- Job: stops a cabinet door flush with the wall around it, and gives the door's lock something to pull against. One sits at the height of each of two locks.
- Datum: the door's lock-side edge, on its outer face. Distances run outward from the door, and back into the cabinet.
- Wall: 1.5 mm steel, outer face flush with the door's, starting 2 mm outward.
- Door: its edge is a 1.5 mm flange that ends 20 mm back. This end is what must be stopped.
- Lock cam: 18 mm wide, centred on the keeper's height. Locked, its front face lies 26.5 mm back and it reaches 23 mm outward. It swings in from above or below.
- Load: 100 N by hand, pushing on the flange or pulling through the cam.
- Indoors, dry. 600 a year.

The keeper fills the space between wall and cam, and sends a tongue behind the door's flange. It is one flat outline, so I laser it from 5 mm S235 plate, tumble it and weld it edge-on to the back of the wall, before everything is powder coated.

The tongue's front lies 20 mm back, where the flange ends, and reaches 6 mm past the door's edge. The back lies at 26 mm. That leaves the cam 0.5 mm of play for coating and weld error, and makes the tongue 6 mm deep. The body runs 24 mm outward, so the cam bears on it almost to its tip.

The worst load is the cam pulling at the tongue's tip, 9 mm from the body: 100 x 9 = 900 N mm on 5 x 6² / 6 = 30 mm³, or 30 MPa. The back corners are rounded by 2 mm for the coating and for hands, and tumbling blunts the edges that the cam swings over.

The model, in FreeCAD:

```python
"""Door keeper."""

import FreeCAD as App
import Part
from FreeCAD import Vector

SHEET = 1.5
DOOR_GAP = 2
DOOR_DEEP = 20
LUG, LOCK_PLAY = (24, 25, 5), 0.5


def make_door_keeper():  # stops the door, and the lock's cam goes behind it
    back = SHEET + LUG[1] - LOCK_PLAY
    corners = [
        (DOOR_GAP + 1, SHEET, 0),
        (LUG[0], SHEET, 0),
        (LUG[0], back, 2),
        (-6, back, 2),
        (-6, DOOR_DEEP, 1),
        (DOOR_GAP + 1, DOOR_DEEP, 2),
    ]
    points = [Vector(x, y, -LUG[2] / 2) for x, y, radius in corners]
    outline = Part.makePolygon(points + points[:1])
    keeper = Part.Face(outline).extrude(Vector(0, 0, LUG[2]))
    for x, y, radius in corners:
        if radius:
            edges = [e for e in keeper.Edges if e.CenterOfMass.distanceToPoint(Vector(x, y, 0)) < 0.001]
            keeper = keeper.makeFillet(radius, edges)
    return keeper


result = make_door_keeper()
Part.show(result)
```
